This shaft drives a machine slide through a nut 88 mm long that must travel 240 mm, and 1,000 are needed a year by a shop without a thread grinder. Its balls are 3.175 mm on a 25.5 mm circle with 5 mm right-hand lead, and the nut's wipers have a 25.2 mm bore; the nut winds on from the drive end. Taking the drive-side bearing shoulder as zero, the second shoulder faces outward at 365 mm, both seat 7004 bearings of 20 mm bore under 9.77 kN either way, M20 × 1 locknuts clamp stacks of 110 mm at the drive end and 50 mm at the other, a hub key 6 × 6 × 45 mm is centred 63 mm outside zero and carries 8.6 N m, and a 12 mm spanner holds the far tip.

The track must be hard and the ends must take threads and a keyway, so I start from bar induction-hardened 2 mm deep. The 25 mm crest clears the wipers by 0.1 mm. The groove, a Gothic arch of 1.65 mm radius, goes 1.36 mm deep and stays in the hard layer, while the 20 mm journals lie in soft core.

The shaft is turned between centres, hence the centre holes at both ends. The groove is hard-turned and lapped. It is open at the drive end for the nut and runs out in a 22 mm neck before a 5 mm collar, which gives the second bearing an unbroken shoulder. From the first shoulder to the collar there are 360 mm, enough for 88 mm of nut and 240 mm of travel.

Undercuts 2 mm wide and 0.3 mm deep let the wheel grind journal and shoulder together. The 3 mm reliefs end the locknut threads. The keyway is 3.5 mm deep.

The model, in build123d:

```python
"""Shaft. Z runs from the tip of the drive end; the drive-side bearing shoulder, the brief's zero, lies at Z = 120."""

from math import cos, radians, sin, tan
from build123d import *

LEAD, SHAFT_D = 5, 25
BALL_D = 3.175
BALL_CIRCLE = 25.5
ARCH_R, CONTACT = 1.65, 45  # Gothic arch, square to the helix; a ball bears at this angle once the play is out
ARCH_END = 75  # degrees up from the root; from there a chamfer runs to the crest
END_PLAY = 0.01  # of one nut alone
TRACK_R = BALL_CIRCLE / 2
LENGTH = 575
JOURNAL_D = 20  # h6; bearings 7004 seat on the shoulders, 6204 or 7204 on the spacer ring of their support unit
LOCK_CHAMFER = 0.8
RELIEF_W = 3
JOURNAL_FROM, THREAD_FROM, THREAD_TO = 15, 120, 472
NECK_D, COLLAR_FROM, COLLAR_TO = 22, 480, 485
JOURNAL_TO, SQUARE_FROM = 530, 560
SQUARE_AF, SQUARE_D = 12, 16
SQUARE_R = 3  # the flats run out toward the shoulder
KEYWAY_AT, KEYWAY_L, KEYWAY_W, KEYWAY_DEPTH = 57, 45, 6, 3.5  # DIN 6885 A 6 x 6 x 45
CENTRE_PILOT_D, CENTRE_D, CENTRE_PILOT_DEPTH = 2, 4.25, 4.5  # centre holes DIN 332 A
CENTRE_DEPTH = CENTRE_D / 2 / tan(radians(30))
UNDERCUT_W, UNDERCUT_DEPTH = 2, 0.3  # run-out for the grinding wheel at both bearing shoulders
EDGE, FINE_EDGE = 0.5, 0.2
FIRST_WINDOW = 14
NUT_AT, SHAFT_TURN = 240, -54
PHASE = FIRST_WINDOW + LEAD / 2
SHAFT_PHASE = (NUT_AT + PHASE + LEAD * SHAFT_TURN / 360) % LEAD
STANDING = (Align.CENTER, Align.CENTER, Align.MIN)


def polar(r, angle, z=0):
    return Vector(r * cos(radians(angle)), r * sin(radians(angle)), z)


def arch(angle, gap=0):
    """A point of the Gothic arch, angle degrees up from its root: X deep from the ball circle, Y off the middle."""
    return polar(ARCH_R - gap, angle) - polar(ARCH_R - BALL_D / 2, CONTACT) + (0, END_PLAY / 4)


def groove_turn(side, gap=0):
    """One turn of the ball groove; side is -1 in the shaft and 1 in a nut."""
    knee = arch(ARCH_END, gap)
    with BuildPart() as turn:
        with BuildLine() as path:
            helix = Helix(LEAD, LEAD, TRACK_R)
        with BuildSketch(Plane(helix @ 0, x_dir=(side, 0, 0), z_dir=helix % 0)):
            with BuildLine():
                ThreePointArc((arch(0, gap).X, 0), arch(CONTACT, gap), knee)
                Polyline(knee, (0, knee.X + knee.Y), (0, 0))
                mirror(about=Plane.XZ)
            make_face()
        sweep(path=path.line, is_frenet=True)
    return turn.part


def leads(phase, start, end):
    """A place for each turn of a groove that runs right through from start to end."""
    first = start - (start - phase) % LEAD - LEAD
    return [Pos(Z=first + k * LEAD) for k in range(int((end - first) / LEAD + 1.5))]


def radial(r, angle, z):
    """A place whose Z points away from the axis."""
    return Rot(Z=angle) * Pos(r, 0, z) * Rot(Y=90)


def land(r, start, end, bevel=EDGE):
    """Outline of a length of shaft that is chamfered at both ends."""
    return [(r - bevel, start), (r, start + bevel), (r, end - bevel), (r - bevel, end)]


journal, crest, neck = JOURNAL_D / 2, SHAFT_D / 2, NECK_D / 2
relief, undercut = journal - LOCK_CHAMFER, journal - UNDERCUT_DEPTH
turn = groove_turn(-1)
with BuildPart() as shaft:
    with BuildSketch(Plane.XZ):
        Polygon(
            (0, 0), *land(journal, 0, JOURNAL_FROM - RELIEF_W, LOCK_CHAMFER), (relief, JOURNAL_FROM),
            *land(journal, JOURNAL_FROM, THREAD_FROM - UNDERCUT_W, UNDERCUT_DEPTH), (undercut, THREAD_FROM),
            *land(crest, THREAD_FROM, THREAD_TO), (neck, THREAD_TO), (neck, COLLAR_FROM),
            *land(crest, COLLAR_FROM, COLLAR_TO, FINE_EDGE), (undercut, COLLAR_TO),
            *land(journal, COLLAR_TO + UNDERCUT_W, JOURNAL_TO, UNDERCUT_DEPTH), (relief, JOURNAL_TO),
            *land(journal, JOURNAL_TO + RELIEF_W, SQUARE_FROM, LOCK_CHAMFER),
            (SQUARE_D / 2, SQUARE_FROM), (SQUARE_D / 2, LENGTH), (0, LENGTH), align=None)
    revolve(axis=Axis.Z)
    # Square for a spanner
    for angle in (45, 135):
        with BuildSketch(Plane((0, 0, SQUARE_FROM + SQUARE_D), x_dir=(0, 0, 1), z_dir=polar(1, angle))):
            with GridLocations(0, SQUARE_AF + SQUARE_D, 1, 2):
                RectangleRounded(2 * SQUARE_D, SQUARE_D, SQUARE_R)
        extrude(amount=SQUARE_D / 2, both=True, mode=Mode.SUBTRACT)
    # Keyway for the drive hub
    with BuildSketch(radial(journal, 0, KEYWAY_AT)):
        SlotOverall(KEYWAY_L, KEYWAY_W)
    extrude(amount=-KEYWAY_DEPTH, mode=Mode.SUBTRACT)
    # Centre holes
    with Locations(Pos(), Pos(Z=LENGTH) * Rot(X=180)):
        Cone(CENTRE_D / 2, 0, CENTRE_DEPTH, align=STANDING, mode=Mode.SUBTRACT)
        Cylinder(CENTRE_PILOT_D / 2, CENTRE_PILOT_DEPTH, align=STANDING, mode=Mode.SUBTRACT)
    # Ball groove, open at the keyed end, running out in the neck
    with Locations(*leads(SHAFT_PHASE, THREAD_FROM, THREAD_TO)):
        add(turn, mode=Mode.SUBTRACT)

result = shaft.part
```
